Six alike per drone, 360 a year, serve as ailerons and tail surfaces, and swing up to 25° either way in rain and sun. Each fits between two hinge lugs 813 mm apart and turns on a 5 mm rod, in bushes 7 mm across that are bonded into it; a third lug reaches in at mid-length, with an 11 mm eye on a neck 8 mm high. The lugs are 3 mm thick, and each holds a bush of its own that stands 1 mm out of both faces; the tail's lugs are bonded to aluminium spars. The panel ahead is 24 mm deep at the hinge axis and its outline runs out to an edge 82 mm behind; a horn sits under the surface, 9.7 mm to one side of the middle or the other, on two M3 screws 12.5 and 27.4 mm behind the axis, and brings the servo's peak of 5 N m.

The section is the same from end to end, and 360 pieces are about 290 m a year, enough to pay for an extrusion die. Polycarbonate is tough and the profile is sawn to 809 mm, which leaves 2 mm at each lug, and 1 mm at the lug's bush. The tail needs that much: over this length polycarbonate outgrows the aluminium spars by 0.034 mm per kelvin, so at 810 mm, with 0.5 mm at each bush, the surface would bind between its lugs once it is some 30 K warmer than when it was fitted, as it can be in strong sun. At 809 mm it has room for 60 K.

Walls are 0.8 mm. A round nose of 12 mm radius stays close to the panel as it turns. A web on the axis carries a tube with a 7.1 mm bore for the bushes, and a second web 36 mm behind makes a cell for a block that takes the horn's screws. The closed section resists twist: at the servo's peak the ends lag by roughly 1.5°.

A pocket 18 mm across and 19 deep lets in the middle lug. Its neck needs 8.4 mm of the 8.9 mm half height at 25°. Screw holes are drilled for a horn on either side, so one piece fits all six places, and the spare pair drains the cell between the webs; the others drain at their open ends.

The model, in CadQuery:

```python
"""Control surface."""

import math
import cadquery as cq

SIDES = (1, -1)  # left, right
FOIL_WALL = 1
FLAP_WALL = 0.8
RIB_T = 3.04
CLEAR = {3: 3.4, 4: 4.5, 5: 5.5, 6: 6.6, 8: 9}  # ISO 273, medium


def sin(angle):
    return math.sin(math.radians(angle))


def cos(angle):
    return math.cos(math.radians(angle))


def tan(angle):
    return math.tan(math.radians(angle))


FLAP_CHORD = 82
FLAP_NOSE = 12
FLAP_EDGE = FOIL_WALL
FLAP_LENGTH = 809  # leaves 1 mm at each lug's bush, as polycarbonate outgrows the tail's spars in the sun
FLAP_WEB = 36
HINGE_BORE = 7.1
FLAP_POCKET = (18, 19)
HORN_SCREW_U = 8.2
HORN_SCREWS = (11, 26)
FLAP_WEDGE = math.degrees(math.asin(FLAP_NOSE / math.hypot(FLAP_CHORD, FLAP_EDGE)) - math.atan2(FLAP_EDGE, FLAP_CHORD))


def flap_end():
    """The workplane at the flap's low end."""
    return cq.Workplane("XY", origin=(0, 0, -FLAP_LENGTH / 2))


def wedge(radius, last):
    """A round nose on the hinge, and sides that fall to the trailing edge."""
    end = (radius - last * sin(FLAP_WEDGE)) / cos(FLAP_WEDGE)
    x, y = radius * sin(FLAP_WEDGE), radius * cos(FLAP_WEDGE)
    return (
        flap_end()
        .moveTo(x, y)
        .threePointArc((-radius, 0), (x, -y))
        .lineTo(last, -end)
        .lineTo(last, end)
        .close()
        .extrude(FLAP_LENGTH)
    )


def flap_body():
    body = wedge(FLAP_NOSE, FLAP_CHORD).cut(wedge(FLAP_NOSE - FLAP_WALL, FLAP_CHORD - 4))
    for x in (0, FLAP_WEB):
        height = 2 * (FLAP_NOSE - FLAP_WALL / 2 - x * tan(FLAP_WEDGE))
        body = body.union(flap_end().center(x, 0).rect(FLAP_WALL, height).extrude(FLAP_LENGTH))
    body = body.union(flap_end().circle(HINGE_BORE / 2 + FLAP_WALL).extrude(FLAP_LENGTH))
    return body.cut(flap_end().circle(HINGE_BORE / 2).extrude(FLAP_LENGTH))


def under_flap():
    """The workplane on a control surface's lower side: x runs along it from the nose, and the normal points in."""
    along = (cos(FLAP_WEDGE), sin(FLAP_WEDGE), 0)
    inward = (-sin(FLAP_WEDGE), cos(FLAP_WEDGE), 0)
    return cq.Workplane(cq.Plane((0, 0, 0), along, inward)).workplane(offset=-FLAP_NOSE)


def make_control_surface():
    """The pocket of the middle hinge, and holes for a horn of either hand; the spare pair drains the cell between the webs."""
    pocket_d, pocket_depth = FLAP_POCKET
    pocket = cq.Workplane("YZ", origin=(-FLAP_NOSE, 0, 0)).circle(pocket_d / 2).extrude(pocket_depth)
    horn_holes = (
        under_flap()
        .pushPoints([(along, hand * (RIB_T / 2 + HORN_SCREW_U)) for hand in SIDES for along in HORN_SCREWS])
        .circle(CLEAR[3] / 2)
        .extrude(3)
    )
    return flap_body().cut(pocket).cut(horn_holes)


result = make_control_surface()
```
